A sprung cushion holds a watch by its closed band. Its frame has two telescoping halves; this is the moving one. Datum: the pocket's floor in the fixed half; mm.

- Pocket: 42.4 deep, 12.8 x 40.8 at its floor, widening 0.5 degrees a side; corners 3.4.
- Outer end of this half: 70.4 from the floor when free, 42.4 when squeezed home. It must stop at both ends, and go in without tools.
- Both broad walls of the pocket have a slot 7 wide, from 1 to 32 above the floor; walls 1.6 thick.
- Coil spring on the centre line: 8 outside, 6.8 inside, 84 long when free, about 2 N free and 5.5 N home. It must not buckle.
- The fixed half guides it with a blade 19 high from the floor.
- Finger pinch about 9 N, a few times a week.
- Soft foam surrounds the frame.
- 10,000 a year.

Two stops, a spring guide and a snap fit in one small piece call for a moulding, and ABS is springy enough for the snap. The slider is a closed-ended box with 1.6 mm walls, 42.4 mm long, so its open rim meets the pocket's floor exactly when the cushion is squeezed home.

Outside it measures 11.6 by 39.6 mm at the closed end and widens by 0.5 degrees a side, like the pocket. When free, 14.4 mm still sits in the pocket to keep it straight.

Near the rim, two hooks 6 mm wide stand 0.9 mm proud. Ramps let them snap into the slots; their square faces then stop the slider at the slots' ends. Centred, each bites by about 0.35 mm, enough for a light spring but no more. The mould parts at those faces, so it needs no side cores.

Inside, a blade 6 mm wide and 19 mm high guides the spring. At full squeeze it stays 2.8 mm from the opposite one.

The model, in FreeCAD:

```python
"""Cushion slider."""

from math import radians, tan
import FreeCAD as App
import Part
from FreeCAD import Vector

FRAME_L, FRAME_W, FRAME_T, FRAME_R, FRAME_EDGE, FRAME_SKIN, FRAME_DRAFT = 72, 44, 16, 5, 2, 1.6, 0.5
STROKE, POST_W, POST_L = 28, 6, 19
HOOK_W, HOOK_L, HOOK_H = 6, 3, 0.9
SLIDER_L = FRAME_L - FRAME_SKIN - STROKE
SLIDER_INSET = FRAME_SKIN + 0.6


def frame_section(r, z):
    """The frame's outline at height z, with corners of radius r about fixed centres."""
    x, y = FRAME_T / 2 - FRAME_R, FRAME_W / 2 - FRAME_R
    up = Vector(0, 0, 1)
    return Part.Wire([
        Part.makeLine(Vector(x + r, -y, z), Vector(x + r, y, z)),
        Part.makeCircle(r, Vector(x, y, z), up, 0, 90),
        Part.makeLine(Vector(x, y + r, z), Vector(-x, y + r, z)),
        Part.makeCircle(r, Vector(-x, y, z), up, 90, 180),
        Part.makeLine(Vector(-x - r, y, z), Vector(-x - r, -y, z)),
        Part.makeCircle(r, Vector(-x, -y, z), up, 180, 270),
        Part.makeLine(Vector(-x, -y - r, z), Vector(x, -y - r, z)),
        Part.makeCircle(r, Vector(x, -y, z), up, 270, 360),
    ])


def frame_form(inset, start, end, edge=FRAME_EDGE):
    """The drafted section of the cushion's frame; z = 0 at a closed end."""
    r = FRAME_R - inset
    spread = (end - start) * tan(radians(FRAME_DRAFT))
    form = Part.makeLoft([frame_section(r, start), frame_section(r + spread, end)], True, True)
    bottom = min(form.Faces, key=lambda f: f.CenterOfMass.z)
    return form.makeFillet(edge, bottom.Edges)


def frame_room(inset, length):
    return frame_form(inset + FRAME_SKIN, FRAME_SKIN, length, FRAME_EDGE - FRAME_SKIN)


def blade_section(inset, z):
    x, y = FRAME_SKIN / 2 - inset, POST_W / 2 - inset
    return Part.makePolygon([
        Vector(-x, -y, z),
        Vector(x, -y, z),
        Vector(x, y, z),
        Vector(-x, y, z),
        Vector(-x, -y, z),
    ])


def frame_half(inset, length):
    # the blade that guides the spring
    blade = Part.makeLoft([
        blade_section(0, FRAME_SKIN),
        blade_section(POST_L * tan(radians(FRAME_DRAFT)), FRAME_SKIN + POST_L),
    ], True, True)
    return frame_form(inset, 0, length).cut(frame_room(inset, length)).fuse(blade)


HOOK_SLOT = (FRAME_SKIN + 1, FRAME_SKIN + STROKE + HOOK_L + 1)
HOOK_Z = FRAME_L - HOOK_SLOT[1]

flank = FRAME_T / 2 - SLIDER_INSET + HOOK_Z * tan(radians(FRAME_DRAFT))
hook = Part.Face(Part.makePolygon([
    Vector(flank - 0.5, -HOOK_W / 2, HOOK_Z),
    Vector(flank + HOOK_H, -HOOK_W / 2, HOOK_Z),
    Vector(flank + HOOK_H, -HOOK_W / 2, HOOK_Z + 0.5),
    Vector(flank - 0.5, -HOOK_W / 2, HOOK_Z + HOOK_L + 1),
    Vector(flank - 0.5, -HOOK_W / 2, HOOK_Z),
])).extrude(Vector(0, HOOK_W, 0))
slider = frame_half(SLIDER_INSET, SLIDER_L).fuse(hook).fuse(hook.mirror(Vector(0, 0, 0), Vector(1, 0, 0)))

result = slider.removeSplitter()
Part.show(result)
```
